Two a year, for a walking robot's stop button. The part is the small panel that the button is fixed in. The button is a 16 mm type for a 16.2 mm hole. Its collar is 20 mm across, and its lug, 1.5 mm wide and 2.5 mm deep, reaches 9.6 mm from the centre. The operator twists the head to release it, and that lug has to take the twist. The button's thread starts 3 mm below the collar; its nut is 2.5 mm high.

Below the panel is a plastic riser, 26 × 38 mm, with a 22.5 mm bore. Two M3 screws come up through it, 14.5 mm either side of the centre along its length, and stand 4 mm out of its top. Nothing may stick up around the button.

The twist is the demanding load, so the lug should bear on metal: 6061 plate rather than a print. Thickness is 4 mm. That is deeper than the 2.5 mm lug, puts the nut on the button's thread, and uses all 4 mm of the screws, whose tips then end level with its top. A screw may be up to 0.4 mm over its length, so any tip that stands proud is filed flush.

The outline is laser-cut to match the riser, 38 × 26 mm with round ends. The 16.2 mm hole gets a keyway 1.7 mm wide, laser-cut in the same pass as the outline; the lug has 0.2 mm of play in it. It reaches 9.8 mm from the centre, so the 20 mm collar still covers it, and 3.2 mm of plate remains outside.

The M3 threads are in the panel itself. The screws enter from below and the top needs no heads or nuts.

The model, in OpenSCAD:

```openscad
// Stop panel.

$fn = 96;

MOUNT_W = 26;
MOUNT_L = 38;
PANEL_T = 4;
MOUNT_SCREW_Y = 14.5;
STOP_HOLE = 16.2;  // IEC 60947-5-1 hole D16
STOP_KEYWAY = [1.7, 9.8];  // its keyway's width and reach
MOUNT_SCREWS = [[0, -MOUNT_SCREW_Y], [0, MOUNT_SCREW_Y]];

module mount_outline(bore) {
    difference() {
        hull()
            for (y = [-1, 1] * (MOUNT_L - MOUNT_W) / 2)
                translate([0, y]) circle(d = MOUNT_W);
        circle(d = bore);
    }
}

linear_extrude(PANEL_T)
    difference() {
        mount_outline(STOP_HOLE);
        translate([0, -STOP_KEYWAY[0] / 2])
            square([STOP_KEYWAY[1], STOP_KEYWAY[0]]);
        for (p = MOUNT_SCREWS)
            translate(p) circle(d = 3);
    }
```
